- The handle by which a user lifts and turns a sprung syringe clamp, often with wet gloves.
- It also holds the clamp's arm down on its post.
- Datum: top face of the arm, on the post's axis.
- Post: an M5 stud stands 7 mm above the datum.
- Arm: 13 mm wide, with a 6.6 mm hole round the post. The knob should not overhang its sides.
- Pull: up to 18 N upwards over 25 mm, then a light turn through half a circle.
- 70% ethanol, solvent splashes.
- 800 a year.

Wet gloves slip on a plain cylinder, so the knob has a waist. Between two 2.5 mm rims its side curves in from 12.5 to 8 mm. The upper rim overhangs the waist by 2.25 mm, and the fingers pull 18 N against that edge instead of by grip alone.

At 12.5 mm across, it stays inside the 13 mm arm and still covers the 6.6 mm hole, with about 2.4 mm of bearing face all round. It is 15 mm high, enough for two fingertips.

It is turned from 6061 bar and anodised, with a round-nosed tool for the waist. The M5 thread is blind, so the top stays closed and easy to wipe. It runs 8.5 mm deep for a 7 mm stud, so the knob seats on the arm before the stud reaches the end. At the waist 1.5 mm of wall is left round the thread, ample for this pull. Thread lock keeps it from unscrewing when the clamp is turned.

The part in CadQuery (millimetres):

```python
"""Clamp knob."""

import cadquery as cq

PITCH = {3: 0.5, 4: 0.7, 5: 0.8, 6: 0.75}
CORE = {3: 2.5, 4: 3.3, 5: 4.2}
KNOB_D, KNOB_H, KNOB_WAIST, KNOB_RIM, KNOB_THREAD = 12.5, 15, 8, 2.5, 8.5


def drill_depth(d, thread):
    return thread + 3 * PITCH[d]


def tapped(d, thread):
    """The room of a blind tapped hole, from z = 0 upward."""
    end = drill_depth(d, thread)
    core = cq.Workplane("XY").circle(CORE[d] / 2).extrude(end)
    return cq.Workplane("XY").circle(d / 2).extrude(thread).union(core)


r = KNOB_D / 2
knob = (
    cq.Workplane("XZ")
    .moveTo(r, KNOB_H - KNOB_RIM)
    .lineTo(r, KNOB_H - 0.5)
    .lineTo(r - 0.5, KNOB_H)
    .lineTo(0, KNOB_H)
    .lineTo(0, 0)
    .lineTo(r - 0.5, 0)
    .lineTo(r, 0.5)
    .lineTo(r, KNOB_RIM)
    .threePointArc((KNOB_WAIST / 2, KNOB_H / 2), (r, KNOB_H - KNOB_RIM))
    .close()
    .revolve(360, (0, 0, 0), (0, 1, 0))
    .cut(tapped(5, KNOB_THREAD))
)

result = knob
```
